- House two circuit boards on a patient's upper arm; a separate lid closes the front.
- Boards: 32 × 46 and 32 × 66 mm, 1.6 mm thick, end to end. Each has four holes for 2.2 mm tapping screws, 3 mm in from its edges.
- The tallest plug stands 16.5 mm above its board. Its leads need another 7.7 mm to bend over.
- Behind: a 2 mm bracket, fixed with two M3 screws. From the middle of the box's lower end they sit at 7.8 mm left, 8.9 mm up, and 4.6 mm right, 62.5 mm up.
- Lid: three 5.2 mm posts reach down to the box's floor and take 2.2 mm tapping screws from behind. From the same point, all seen from the front, they stand at 11.5 mm right, 134 mm up; 11.5 mm left, 61 mm up; and 13 mm right, 8.5 mm up.
- Cables: one 7 mm boot groove at each end, for supply and USB. Further leads leave at the top front and the bottom rear, and mustn't tug on the plugs.
- Room: 45 mm wide, 155 mm long, 40 mm deep.
- Light knocks, sweat, wiping. 20 a year.

At 20 a year a mould is out of the question, and printing in nylon powder gives pillars, bosses and tie points in the same piece.

The depth adds up from the back: boards on 6 mm pillars, 1.6 mm of board, 16.5 mm of plug and 7.7 mm for the bending leads make 31.8 mm, so the box is 32 mm deep with the lid on top. A width of 38 mm with 2 mm walls leaves 1 mm beside each board. The length of 139.5 mm holds both boards and leaves space at the ends for the boots.

Eight pillars with 1.7 mm pilot holes take the board screws. Two 8 mm bosses hold M3 inserts for the bracket. They are only 4.5 mm high, so they stay under the boards.

The boot slots are open at the front, so a finished cable drops in and the lid shuts it there. Beside each of the other outlets stands a small block with a hole for a cable tie, which takes any tug before the plugs do.

Sweat and wiping rule out bare openings. Both of these outlets are larger than their leads: the notch at the top is 9 mm wide and 8 mm deep, the slot at the bottom 9 mm wide, 10 mm long and 9 mm deep. The notch faces up, so without a seal water would run down the leads onto the boards. Closed-cell foam is therefore pressed into both openings round the leads before the lid goes on, and is renewed whenever a lead is changed. A little water can still creep in between the leads, so the boards' designer is asked for a conformal coating on both boards, 0.05 mm thick, with the plugs' contacts masked; the depth has room for it. The contacts themselves stay bare, so the box is wiped with a damp cloth and never rinsed.

CAD program (CadQuery, mm):

```python
"""Box."""

import math

import cadquery as cq

CLEAR = {2.2: 2.4, 3: 3.4, 4: 4.5, 5: 5.5}  # clearance holes
PILOT = 1.7
BRACKET_SCREWS = (160, 215)  # measured up the arm from the elbow's axis; BOX_INSERTS gives them from the middle of the box's lower end
BOX_LEAN, BOX_AT = 13, (43.8, 147)
BOX_W, BOX_L, BOX_H, BOX_WALL, BOX_CORNER = 38, 139.5, 32, 2, (3.5, 6.5)  # the power leads bend over in 8 mm above their plugs
LID_POSTS = ((11.5, 134), (-11.5, 61), (13, 8.5))
BOOT_X = -2
BOOT_Z = 27
BOOT_NECK = 7
LEAD_NOTCH_X, LEAD_NOTCH, LEAD_SLOT_X, LEAD_SLOT = -12.3, (9, 8), 5.5, (9, 10, 9)  # closed-cell foam fills both round the leads
TIE_BLOCK, TIE_WAY, TIE_BLOCKS = (6, 6.5, 5), (3, 1.6), ((-11.8, 134.8, 21.5), (6, 4.7, 14))  # a cable tie holds the leads at each outlet
BOARD_W = 32
BOARD_Z = 6
CONTROLLER_L, CONTROLLER_Y, POWER_L, POWER_Y = 46, 35, 66, 97


def layer(inset, z0, z1):
    """The box outline's solid between two heights."""
    w, (a, b) = BOX_W / 2 - inset, BOX_CORNER
    points = [(-w, inset), (w - a, inset), (w, b + inset), (w, BOX_L - inset), (-w, BOX_L - inset)]
    return (
        cq.Workplane("XY", origin=(0, 0, z0))
        .polyline(points)
        .close()
        .extrude(z1 - z0)
        .edges("|Z")
        .fillet(2.5 - inset)
    )


def board_holes(length):
    return [(sx * (BOARD_W / 2 - 3), sy * (length / 2 - 3)) for sx in (-1, 1) for sy in (-1, 1)]


BOARD_SCREWS = [(x, y + middle) for length, middle in ((CONTROLLER_L, CONTROLLER_Y), (POWER_L, POWER_Y)) for x, y in board_holes(length)]
LEAN = math.radians(BOX_LEAN)
BOX_INSERTS = [(y * math.sin(LEAN) - BOX_AT[0], y * math.cos(LEAN) - BOX_AT[1]) for y in BRACKET_SCREWS]
BOOT_Y = (BOX_WALL / 2, BOX_L - BOX_WALL / 2)

box = layer(0, 0, BOX_H).faces("<Z").edges().fillet(1.5)
box = box.cut(layer(BOX_WALL, BOX_WALL, BOX_H))

board_plane = cq.Workplane("XY", origin=(0, 0, 1)).pushPoints(BOARD_SCREWS)
box = box.union(board_plane.circle(2.6).extrude(BOARD_Z - 1))
box = box.cut(board_plane.circle(PILOT / 2).extrude(BOARD_Z))

inserts = cq.Workplane("XY").pushPoints(BOX_INSERTS)
box = box.union(inserts.circle(4).extrude(4.5))
box = box.cut(inserts.circle(2).extrude(4.5))

box = box.cut(cq.Workplane("XY").pushPoints(LID_POSTS).circle(CLEAR[2.2] / 2).extrude(BOX_WALL, both=True))

for y in BOOT_Y:
    box = box.cut(
        cq.Workplane("XZ", origin=(BOOT_X, y, BOOT_Z + 5))
        .slot2D(10 + BOOT_NECK, BOOT_NECK, 90)
        .extrude(BOX_WALL, both=True)
    )

box = box.cut(
    cq.Workplane("XY", origin=(LEAD_NOTCH_X, BOOT_Y[1], BOX_H - LEAD_NOTCH[1]))
    .box(LEAD_NOTCH[0], 2 * BOX_WALL, LEAD_NOTCH[1], centered=(True, True, False))
)
# the leads to the elbow leave behind
box = box.cut(cq.Workplane("XY", origin=(LEAD_SLOT_X, 0, 0)).box(*LEAD_SLOT, centered=(True, False, False)))

ties = cq.Workplane("XY").pushPoints(TIE_BLOCKS)
box = box.union(ties.box(*TIE_BLOCK))
box = box.cut(ties.box(TIE_BLOCK[0], *TIE_WAY))

result = box
```
